A robot stand has two rectangular frames, one above the other, both 320 × 410 mm over the outside. They are welded from box tube 80 mm wide, 120 mm high and 4 mm thick, with 8 mm outer corner radii. The upper frame's underside lies 120 mm above the lower frame's top. Four posts, one at each corner, join them; that makes 1600 a year.

The arm on top tips the stand with up to 1000 N m, and a waist crash twists it with about the same. Fitters must get a forearm in between the posts on all four sides, through a width of at least 140 mm, to reach screws under the arm. Posts and frames are painted together after welding.

I saw the posts from the same 80 × 120 × 4 mm S235 tube as the frames: one stock size, square cuts, and no machining. Each is 120 mm long, the distance between the frames.

The 80 mm side lies across the long rail, so the post is as wide as the rail under it. The rail's rounded edges leave a groove there for the weld. The 120 mm side runs along the rail. Between posts this leaves 410 − 240 = 170 mm on the long sides and 320 − 160 = 160 mm on the short ones, enough for a forearm.

The arm turns, so it can tip the stand over a corner, which loads one post most. The posts stand 120 and 145 mm from the middle lines, so that post takes 1000 / 4 × √(1 / 0.12² + 1 / 0.145²) = 2.7 kN, about 1.8 MPa over its 1500 mm² of steel. In a waist crash each post, 188 mm from the middle, takes 1.3 kN sideways. Over half its length that bends it by 80 N m, or 2 MPa.

The model, in CadQuery:

```python
"""Post, drawn lying down: its length runs along x, its 80 mm side along y, and the origin is its middle."""

import cadquery as cq

RAIL_WIDE = 80
RAIL_HIGH = 120
RAIL_WALL = 4
POST_HIGH = 120
RAIL_CORNER = 8
long = POST_HIGH

bore = (
    cq.Workplane("XY")
    .box(long, RAIL_WIDE - 2 * RAIL_WALL, RAIL_HIGH - 2 * RAIL_WALL)
    .edges("|X")
    .fillet(RAIL_CORNER - RAIL_WALL)
)

result = (
    cq.Workplane("XY")
    .box(long, RAIL_WIDE, RAIL_HIGH)
    .edges("|X")
    .fillet(RAIL_CORNER)
    .cut(bore)
)
```
